A brake caliper stands on a welded arm and grips a thin disc. Its fixed pad has to just meet the disc, but welding leaves the height a little different on every arm; the nominal gap under the caliper's foot is 1 mm. The foot is 38 mm wide and 63 mm long. Two M6 screws pass through it, 20 mm apart and 11 mm from the rear end. Braking pushes sideways with 825 N, 37 mm in front of the screws. 120 a year, indoors.

The height is known only when the arm is together, so the fitter needs a flat packing piece to choose by thickness. Stainless 304 sheet, nominally 1 mm, is laser-cut; it needs no paint, which would add thickness and creep under the screws.

It supports the foot over its full 63 mm, because the pads' grip on the disc presses the front of the foot down, well ahead of the screws. The braking force also tries to turn the foot about the screws, with 825 N × 37 mm = 30.5 N m; the shim's length hardly helps there, and the two screws have to hold it. The width is 34 mm, 2 mm inside the foot on each side, so no edge sticks out.

Both holes are 6.6 mm and closed. The screws hold the shim in place even if they work slack, where an open-ended shim could walk out.

CAD program (build123d, mm):

```python
"""Caliper shim. It lies on z = 0; x runs toward the foot's rear end, which is at x = 118."""

from build123d import *

CALIPER_W = 38
CALIPER_JAW = 55
CALIPER_BACK = 118
SHIM_T = 1  # chosen at assembly, to bring the fixed pad to the disc
CALIPER_BOLTS = [(107, -10), (107, 10)]
CLEAR = {3: 3.4, 4: 4.5, 5: 5.5, 6: 6.6, 8: 9, 10: 11, 12: 13.5, 16: 17.5}


def outline(*corners, plane=Plane.XY):
    """A sketch through corners (x, y) or (x, y, radius)."""
    with BuildSketch(plane) as sketch:
        area = sum(a[0] * b[1] - b[0] * a[1] for a, b in zip(corners, corners[1:] + corners[:1]))
        Polygon(*[c[:2] for c in corners][::1 if area > 0 else -1], align=None)
        for x, y, radius in (c for c in corners if len(c) > 2):
            fillet(sketch.vertices().sort_by_distance((x, y, 0))[0], radius)
    return sketch.sketch


def mirrored(*corners):
    """The corners of an outline's upper half, followed by those of its lower half."""
    return (*corners, *[(c[0], -c[1], *c[2:]) for c in reversed(corners) if c[1]])


def cut_circles(d, places):
    with Locations(*places):
        Circle(d / 2, mode=Mode.SUBTRACT)


with BuildPart() as shim:
    with BuildSketch():
        add(outline(*mirrored((CALIPER_JAW, CALIPER_W / 2 - 2, 2), (CALIPER_BACK, CALIPER_W / 2 - 2, 2))))
        cut_circles(CLEAR[6], CALIPER_BOLTS)
    extrude(amount=SHIM_T)

result = shim.part
```
